A hard thimble on the little finger has to stay on without hurting, and this lining fills the space between the two.

- Thimble: a round recess, 17 mm in diameter and 11 mm deep from the mouth, ending at a shoulder. A turned-in rim of tape closes the mouth end.
- Fingertip: 13 mm thick, pushed in from the mouth.
- Load: the device pulls the thimble onto the finger, so the lining only has to keep it from dropping off.
- Other wearers have other fingertips. The lining should be easy to replace by one of another thickness.
- Skin contact, some sweat.
- One is needed a year.

Between a 13 mm fingertip and a 17 mm recess there are 2 mm all round. Foam grips gently when squeezed by about a third, so I take 3 mm sheet. A 2 mm lining would only just touch.

The lining is a plain strip, 11 mm wide to fill the recess from shoulder to rim, so it cannot creep either way. Rolled up, it covers 355° of the recess. The small gap keeps the ends from overlapping and making a hard ridge.

A strip can be laser-cut from any thickness of sheet, and another wearer's lining is then the same job in other foam. A moulded ring would need a tool for each size.

CAD program (FreeCAD, mm):

```python
"""Little liner."""

import FreeCAD as App
import Part
from FreeCAD import Vector

liner = 3
LINER_D, LINER_L, LINER_ANGLE = 17, 11, 355

ring = Part.makeCylinder(LINER_D / 2, LINER_L, Vector(0, 0, 0), Vector(0, 0, 1), LINER_ANGLE)
ring = ring.cut(Part.makeCylinder(LINER_D / 2 - liner, LINER_L))

result = ring
Part.show(result)
```
